This plate closes the top of a quadcopter's centre frame, 72 mm above a matching lower plate. We need 60 a year. All positions are from its centre, x fore and aft.

- Four arm roots lie on the diagonals, each with M6 threads at 200, 214, 264, 278 and 292 mm. Rotor thrust pushes each root inward with 5.1 kN. The lower plate already locates the roots.
- M4 posts support it at (±120, ±62), (±62, ±120) and (±30, ±70).
- M5 threads along the frame's sides lie at y = ±257.8 and x = ±266.8, each at 0 and ±100 along the wall.
- M3 mounts for electronics: (±52, ±48), (-181, ±57.5) and (-111, ±57.5).
- Signal leads rise within 50 mm of the centre; two aerial leads cross near y = 180, within 60 mm of the middle, and other cables near x = ±228.
- The canopy leaves an octagon of 578 x 560 mm, 617 mm across the diagonals. On the diagonals the arms' fairings begin 304 mm from the centre.
- Keep it light.

The load is compression along two diagonals, so metal stays there and goes elsewhere. I use 2 mm 7075-T6 sheet, laser-cut and anodised: at this volume a flat outline needs no tooling. Outside the central hole, the strip along each diagonal is at least 100 mm wide, or 95 mm past the posts' holes, which gives 5,100 / (2 x 95) = 27 MPa. The hole cuts both strips, so their load goes round it: the 54 mm left between it and each window carry 1.41 x 5,100 / (2 x 2 x 54) = 33 MPa on average, still far below the sheet's yield of over 400 MPa. Buckling matters more than strength, and the posts' holes are all kept in solid metal so that they can support the sheet.

The root holes are 6.6 mm for M6. The roots are already located below, so this plate must float 0.3 mm and hold by friction under five bolts a root. Closer holes would make it fight the lower plate.

Two tapered windows lighten the sides, and the one at +y passes the two aerial leads. A 116 mm hole in the centre passes the signal leads, and two 44 x 190 mm slots at x = ±228 pass the other cables. The outline is an octagon of 576 x 558 mm with 12 mm corner radii, just inside the canopy; across the diagonals it measures 606 mm, which stops 1 mm short of the fairings.

The part in CadQuery (millimetres):

```python
"""Upper plate."""

import math
import cadquery as cq

ARM_ANGLES = (45, 135, 225, 315)
SKID_Y = 590
LEG_LEAN = 18
LEG_L = 1075
PLATE_L, PLATE_W, PLATE_CORNER, PLATE_T = 576, 558, 303, 2
STANDOFF_AT = ((120, 62), (62, 120), (30, 70))
WALL_TOP_X = (-100, 0, 100)
DECK_WELL_D = 116
UPPER_WINDOW = (112, 240, 74)
ROOT_R = 190
ROOT_SCREWS = (10, 74, 102)
ROOT_DOWELS = (24, 88)
DECK_BOLTS = sorted(ROOT_SCREWS + ROOT_DOWELS)
LEG_PIVOT_Y = SKID_Y - LEG_L * math.sin(math.radians(LEG_LEAN))
DAMPER_AT = (52, 48)
POWER_X = -146
POWER_HOLES = (35, 57.5)
DECK_SLOT_X = 228
BOTH = (-1, 1)


def turned(x, y, angle):
    """A point turned about the centre of the plate."""
    a = math.radians(angle)
    return (x * math.cos(a) - y * math.sin(a), x * math.sin(a) + y * math.cos(a))


def on_arms(*spots):
    """Points given along and across an arm, in the plan of all four."""
    return [turned(*spot, angle) for angle in ARM_ANGLES for spot in spots]


def corners(x, y):
    return [(i * x, j * y) for i in BOTH for j in BOTH]


def octagon(length, width, corner):
    a, b, s = length / 2, width / 2, corner * math.sqrt(2)
    return [(a, s - a), (s - b, b), (b - s, b), (-a, s - a), (-a, a - s), (b - s, -b), (s - b, -b), (a, a - s)]


def outline(points, radius):
    """A plate through (x, y) corners, all rounded."""
    return cq.Workplane("XY").polyline(points).close().extrude(PLATE_T).edges("|Z").fillet(radius)


WALL_SCREW_Y = PLATE_W / 2 - LEG_PIVOT_Y
STANDOFFS = [spot for x, y in STANDOFF_AT for spot in corners(x, y)]
POWER_SCREWS = [(POWER_X + x, y) for x, y in corners(*POWER_HOLES)]


def on_walls(xs):
    return [
        turned(x, WALL_SCREW_Y - (PLATE_L if k % 2 else PLATE_W) / 2, 90 * k)
        for k in range(4)
        for x in xs
    ]


def plate_window(near, far, band):
    """Between two diagonals, from which it keeps band away along x."""
    return outline([(band - near, near), (near - band, near), (far - band, far), (band - far, far)], 8)


window = plate_window(*UPPER_WINDOW)
slots = (
    cq.Workplane("XY")
    .pushPoints([(s * DECK_SLOT_X, 0) for s in BOTH])
    .rect(44, 190)
    .extrude(PLATE_T)
    .edges("|Z")
    .fillet(20)
)

result = (
    outline(octagon(PLATE_L, PLATE_W, PLATE_CORNER), 12)
    .cut(window)
    .cut(window.rotate((0, 0, 0), (0, 0, 1), 180))
    .cut(slots)
)

for d, spots in (
    (6.6, on_arms(*[(ROOT_R + x, 0) for x in DECK_BOLTS])),
    (4.5, STANDOFFS),
    (5.5, on_walls(WALL_TOP_X)),
    (DECK_WELL_D, [(0, 0)]),  # the signal leads rise through it
    (3.4, corners(*DAMPER_AT) + POWER_SCREWS),
):
    holes = cq.Workplane("XY").pushPoints(spots).circle(d / 2).extrude(PLATE_T)
    result = result.cut(holes)
```
